This part stands on the plywood base of a desktop robot arm and carries the whole arm, with its head seated 107 mm above the board. Board and head each take four M4 screws on an 86 mm square, and the head has a centring spigot 92.6 mm across and 5 mm deep; from it hangs a warm motor 42.3 mm square that ends 10 mm above the board, with a cable outlet on one side whose moulded plug, 32 x 15 mm, must pass out sideways after assembly. It bears about 35 N of weight, 16 N m of tipping and 5 N m of twist, indoors at up to 35 °C, and 50 are needed a year.

The motor has to hang inside, so the part is a tube: 101 mm outside with a 4 mm wall. Its 93 mm bore leaves the spigot 0.2 mm a side. It is printed in PETG, standing on its foot, since 50 a year does not justify a mould.

Square 102 mm flanges, 5 mm thick, put the screws in the corners. Their centres lie 60.8 mm from the axis and so 10 mm outside the tube, which leaves room for nuts. Tipping toward a corner loads the worst screw with about 16,000 / 121.6 = 132 N.

Four windows, 20 mm wide and 79 mm high, let the plug out on any side and warm air escape. Their pointed ends rise at 62 degrees, so they print without support; only the top flange's corners need it. The four pillars that remain see about 1 MPa, which is low enough to bend across the layers.

The model, in build123d:

```python
"""Column."""

from build123d import *

CLEAR = {2.5: 2.9, 3: 3.4, 4: 4.5, 6: 6.6}  # ISO 273, medium
LEAD_IN = 0.5
FLANGE, FLANGE_T, FLANGE_R, FLANGE_EDGE, FOOT_PITCH = 102, 5, 7, 1, 86
COLUMN_D, COLUMN_H, COLUMN_WALL = 101, 107, 4
WINDOW_W, WINDOW_STRAIGHT, WINDOW_H, WINDOW_Z = 20, 42, 79, 54.5
LOW = (Align.CENTER, Align.CENTER, Align.MIN)


def square(pitch):
    return [(sx * pitch / 2, sy * pitch / 2) for sx, sy in ((1, 1), (-1, 1), (-1, -1), (1, -1))]


def post(d, z0, z1, at=((0, 0),), mode=Mode.ADD):
    with Locations(*[(x, y, z0) for x, y in at]):
        Cylinder(d / 2, z1 - z0, align=LOW, mode=mode)


def bore(d, z0, z1, at=((0, 0),)):
    post(d, z0, z1, at, Mode.SUBTRACT)


def countersink(d, z, way, at=((0, 0),), depth=None):
    """A 90 degree cone of diameter d in the face at z, which looks up (way 1) or down (-1)."""
    depth = depth or d / 2 - 0.5
    with Locations(*[Location((x, y, z), (180 if way > 0 else 0, 0, 0)) for x, y in at]):
        Cone(d / 2, d / 2 - depth, depth, align=LOW, mode=Mode.SUBTRACT)


def seat(d, z, way, depth):
    """A seat or pilot bore with its lead-in."""
    bore(d, *sorted((z, z - way * depth)))
    countersink(d + 2 * LEAD_IN, z, way, depth=LEAD_IN)


FOOT_HOLES = square(FOOT_PITCH)

with BuildPart() as column:
    with BuildSketch(Plane.XY, Plane.XY.offset(COLUMN_H - FLANGE_T)):
        RectangleRounded(FLANGE, FLANGE, FLANGE_R)
    extrude(amount=FLANGE_T)
    fillet(column.edges().group_by(Axis.Z)[2], FLANGE_EDGE)
    post(COLUMN_D, 0, COLUMN_H)
    seat(COLUMN_D - 2 * COLUMN_WALL, COLUMN_H, 1, COLUMN_H)
    with BuildSketch(Plane.XZ, Plane.YZ):
        with Locations((0, WINDOW_Z)):
            side, tip = WINDOW_STRAIGHT / 2, WINDOW_H / 2
            Polygon((0, -tip), (WINDOW_W / 2, -side), (WINDOW_W / 2, side), (0, tip), (-WINDOW_W / 2, side), (-WINDOW_W / 2, -side), align=None)
    extrude(amount=COLUMN_D, both=True, mode=Mode.SUBTRACT)
    bore(CLEAR[4], 0, COLUMN_H, FOOT_HOLES)

result = column.part
```
